A pallet wrapper's plastic hood tips forward over its batteries. Two equal ribs must carry the hood's roof back from a steel hinge frame at its front. Lengths run from the corner where the roof's inner skin changes from a 15.4 degree slope to level.

- The hinge frame's upright steel sides lie against the slope from 154 to 39 mm ahead of the corner. Each rib passes along the outside of one.
- A level cross tube, 19 mm square, lies under the skin. Its front face is 350 mm behind the corner, and each rib ends there.
- Battery leads pass 26 mm below the level skin.
- At the frame, each rib takes an estimated 11 N m from the hood's weight, and 47 N m in all when someone presses with 100 N on the hood's tail, 680 mm behind the corner.
- 3,000 a year.

Only 26 mm lies between skin and battery leads, so the rib must be shallow and lie close under the roof. Square tube of 19.05 mm does that and leaves 7 mm free. It also matches the height of the cross tube, so the two meet face to face for welding.

With a 1.5 mm wall its section modulus is 520 mm³. The hood's weight gives 11,000 / 520 = 21 MPa, and a push on the hood's tail brings it to about 90 MPa. S235 bears both easily, and thin tube keeps the hood light to lift.

The rib starts at the front of the frame's sides and runs 115 mm along them, which gives a long weld where the bending is greatest. One bend of 15.4 degrees then follows the roof. Its 60 mm radius, about three times the tube's width, keeps the wall from buckling.

Both ends are cut square. The rib lies in one plane, so the same piece fits either side.

CAD program (build123d, mm):

```python
"""Hood rib. Two are welded to the hinge frame's sides, and carry the roof back to the cross tube: 21 MPa under the hood's weight, 90 MPa with 100 N on its tail.
The roof's corner lies at y = -520, z = 592; +y points to the rear and +z up."""

import math
from build123d import *

RIB, RIB_R, RIB_WALL = 19.05, 3, 1.5  # square tube under the hood
HOOD_ROOF = [(-760, 526), (-520, 592), (220, 592)]  # inner skin
FRAME_WEB = (95, 210)
RIB_BEND = 60
HOOD_BAR_Y = -160
X, Y, Z = Vector(1, 0, 0), Vector(0, 1, 0), Vector(0, 0, 1)


def trail(points, closed=False):
    """Lines through (u, v) or (u, v, corner radius)."""
    spots, runs = [Vector(p[0], p[1]) for p in points], []
    for k, p in enumerate(points):
        if len(p) < 3 or not p[2]:
            runs.append((spots[k], None, spots[k]))
            continue
        a, b = (spots[k - 1] - spots[k]).normalized(), (spots[(k + 1) % len(spots)] - spots[k]).normalized()
        half = math.acos(a.dot(b)) / 2
        start, end = spots[k] + a * p[2] / math.tan(half), spots[k] + b * p[2] / math.tan(half)
        runs.append((start, Edge.make_three_point_arc(start, spots[k] + (a + b).normalized() * p[2] * (1 / math.sin(half) - 1), end), end))
    edges = []
    for k, (_, arc, end) in enumerate(runs):
        following = runs[(k + 1) % len(runs)][0]
        edges += [arc] if arc else []
        edges += [Edge.make_line(end, following)] if (closed or k + 1 < len(runs)) and (following - end).length > 1e-6 else []
    return Wire(edges)


def outline(points):
    return Face(trail(points, closed=True))


def rect(u0, u1, v0, v1, r=0):
    return outline([(u0, v0, r), (u1, v0, r), (u1, v1, r), (u0, v1, r)])


def tube_section(w, h, wall, r):
    return Face(rect(-w / 2, w / 2, -h / 2, h / 2, r).outer_wire(), [rect(wall - w / 2, w / 2 - wall, wall - h / 2, h / 2 - wall, r - wall).outer_wire()])


def spot(place, *point):
    return (place * Pos(*point)).position


def heading(place, way=Z):
    return spot(place, *way) - place.position


def bent_path(start, ahead, toward, run):
    """The centre line of a bent tube: (straight length, bend angle, radius) in one plane."""
    here, edges, axis = Vector(start), [], Axis((0, 0, 0), ahead.cross(toward))
    for length, angle, r in run:
        edges.append(Edge.make_line(here, here + ahead * length))
        here += ahead * length
        if angle:
            centre = here + ahead.rotate(axis, math.copysign(90, angle)) * r
            middle, end = (centre + (here - centre).rotate(axis, angle * f) for f in (0.5, 1))
            edges.append(Edge.make_three_point_arc(here, middle, end))
            here, ahead = end, ahead.rotate(axis, angle)
    return Wire(edges)


ROOF_SLOPE = math.degrees(math.atan2(HOOD_ROOF[1][1] - HOOD_ROOF[0][1], HOOD_ROOF[1][0] - HOOD_ROOF[0][0]))
ROOF = Pos(0, *HOOD_ROOF[0]) * Rot(ROOF_SLOPE, 0, 0)
RIB_START, RIB_WAY, RIB_DOWN = spot(ROOF, 0, FRAME_WEB[0], -RIB / 2), heading(ROOF, Y), heading(ROOF, -Z)
RIB_KNEE = (RIB_BEND + RIB / 2) * math.tan(math.radians(ROOF_SLOPE / 2))  # from the roof's corner to either end of the bend
RIB_PATH = [(math.dist(*HOOD_ROOF[:2]) - FRAME_WEB[0] - RIB_KNEE, ROOF_SLOPE, RIB_BEND), (HOOD_BAR_Y - RIB / 2 - HOOD_ROOF[1][0] - RIB_KNEE, 0, 0)]

with BuildPart() as rib:
    sweep(Plane(origin=RIB_START, x_dir=X, z_dir=RIB_WAY) * tube_section(RIB, RIB, RIB_WALL, RIB_R), bent_path(RIB_START, RIB_WAY, RIB_DOWN, RIB_PATH))

result = rib.part
```
